Design the tyre for a driven wheel of a 10 t cart that runs on concrete. The wheel's core is cast steel, a plain cylinder 256 mm in diameter and 160 wide. The axle sits 150 mm above the floor, which sets the tyre's outside. From the wheel's middle there are 86 mm to the bearing housing on one side and 88 on the other, and the frame is 160 mm above the axle.

The heavier wheel stands on 46 kN, and the gear can put 1,800 N m through it for a few seconds when the cart turns on the spot. It rolls at 21 rpm, starts and reverses often, and meets dust and swarf. We need 100 a year.

There are only 22 mm between core and floor, and 46 kN to bear on them. Soft rubber would sink too far in that depth, so I take polyurethane rubber of 93 Shore A. I expect it to sink by about 8 %, or 1.8 mm, to be tested on the first wheel.

It is cured in a mould round the finished core, which bonds it over the whole cylinder. At 1,800 N m the bond carries 1,800/0.128 = 14 kN, most of it above the patch that stands on the floor. With the tread sunk by 1.8 mm that patch is about 46 mm long and 152 wide, or 70 cm², which makes 2 MPa. A sound bond to blasted and primed steel holds several times that, so it needs no grooves or keys in the core.

The tread uses the core's full 160 mm and leaves 6 mm to the nearer housing. The running face is flat, because this wheel doesn't swivel and a wide contact spares the tread. Both edges have a 4 mm chamfer, so that swarf and floor joints don't start a tear at a sharp corner. That leaves 152 mm on the floor, or 303 N per millimetre of width.

CAD program (OpenSCAD, mm):

```openscad
// Drive tread.

$fn = 192;

WHEEL_D = 300;
WHEEL_W = 160;
CORE_D = 256;
TREAD_EDGE = 4;

r = CORE_D / 2;
big = WHEEL_D / 2;
h = WHEEL_W / 2;

rotate_extrude()
    polygon([
        [r, -h],
        [big - TREAD_EDGE, -h],
        [big, TREAD_EDGE - h],
        [big, h - TREAD_EDGE],
        [big - TREAD_EDGE, h],
        [r, h]
    ]);
```
